A folding toy drone needs 1,200,000 rotor hubs a year, four on each aircraft. The hub joins two swinging blades to a steel shaft.

Take z = 0 at the top of the motor housing below. The shaft is 1.47 mm thick, with a knurl of 1.49 mm where the hub goes, and it ends at z 5.2. The hub is put on once and must not creep. Under thrust the whole rotor rises 0.1 mm.

Each blade has an eye 5.6 mm across and 1.6 mm thick, with a 3.2 mm hole, 5 mm from the shaft's axis. Blades must swing freely by 120° either way. A flat cap covers them, held by 1.4 mm screws at the same two points.

At 10,000 rpm each blade pulls outward with about 8 N. Peak torque is 3.4 mN·m. Full thrust is 0.41 N; take it as 0.45.

Free blades under a tight cap are the main problem. Each blade turns on a 3 mm post, 1.8 mm high, while its eye is only 1.6 mm thick. The screw clamps the cap onto the post, so tightening it never pinches the blade.

PA6 suits the press fit, as it stretches over a knurl without cracking. The bore is 1.42 mm for a 1.49 mm knurl, and its blind end meets the shaft's end at z 5.2, so every hub sits at the same height. The stem starts at z 0.5, which gives 4.7 mm of bore and clears the housing by 0.5 mm at rest; thrust only widens that gap.

The pull of 8 N shears a post of 6.1 mm² at 1.3 MPa, which is little. An oval plate 1.4 mm thick joins the posts, and small bosses below it lengthen the screw holes. It comes from a two-plate mould parted under the plate.

The part in OpenSCAD (millimetres):

```openscad
// Hub. Here z = 0 lies 11.2 below the top of the motor housing.

$fn = 96;
eps = 0.01;

RIB_DRAFT = 0.6;
SIDES = [1, -1];
PILOT = 1.1;
BOSS = 3.1;
SHAFT_LENGTH = 16.8;
SHAFT_Z = -0.4;
SHAFT_BORE = 1.42;
HUB_SIZE = [8.8, 4.3];
HUB_STEM = 3.8;
HUB_FOOT = 11.7;
HUB_PLATE = 14.2;
HUB_SEAT = 15.6;
HUB_TOP = 17.4;
BLADE_PIVOT = 5;
BLADE_POST = 3;
HUB_BOSS = 1.1;

function lean(height, angle) = height * tan(angle);

// The profile [r, z] revolved about an upright axis.
module turned(profile, x = 0, y = 0) {
    translate([x, y, 0])
        rotate_extrude()
            polygon(profile);
}

// A drafted boss of diameter d at its tip, its root sunk by eps.
module post(x, y, d, root, tip, angle = RIB_DRAFT) {
    r = d / 2 + lean(abs(tip - root), angle);
    sunk = root - sign(tip - root) * eps;
    turned([[0, sunk], [r, sunk], [r, root], [d / 2, tip], [0, tip]], x, y);
}

// A cored hole for a thread-forming screw, with its lead-in, open at both ends.
module pilot(x, y, mouth, end, d = PILOT) {
    dir = sign(end - mouth);
    taper = lean(abs(end - mouth), RIB_DRAFT);
    r_mouth = d / 2 + 0.17;
    r_end = d / 2 - taper * 2 / 3;
    turned([
        [0, mouth - dir * eps],
        [r_mouth, mouth - dir * eps],
        [r_mouth, mouth],
        [d / 2 + taper / 3, mouth + dir * 0.2],
        [r_end, end],
        [r_end, end + dir * eps],
        [0, end + dir * eps]
    ], x, y);
}

bore = SHAFT_BORE / 2;
floor = SHAFT_Z + SHAFT_LENGTH;  // it is pressed on until the shaft's end meets this floor

module hub() {
    difference() {
        union() {
            translate([0, 0, HUB_PLATE])
                linear_extrude(HUB_SEAT - HUB_PLATE)
                    scale(HUB_SIZE)
                        circle(r = 1);
            post(0, 0, HUB_STEM, HUB_PLATE, HUB_FOOT, 3);
            post(0, 0, HUB_STEM - 0.3, HUB_SEAT, HUB_TOP);
            for (s = SIDES) {  // the screws clamp the cap on these posts, so the blades stay free
                post(s * BLADE_PIVOT, 0, BLADE_POST, HUB_SEAT, HUB_TOP);
                post(s * BLADE_PIVOT, 0, BOSS, HUB_PLATE, HUB_PLATE - HUB_BOSS);
            }
        }
        turned([
            [0, HUB_FOOT - eps],
            [bore + 0.2, HUB_FOOT - eps],
            [bore + 0.2, HUB_FOOT],
            [bore, HUB_FOOT + 0.3],
            [bore, floor],
            [0, floor]
        ]);
        for (s = SIDES)
            pilot(s * BLADE_PIVOT, 0, HUB_TOP, HUB_PLATE - HUB_BOSS);
    }
}

hub();
```
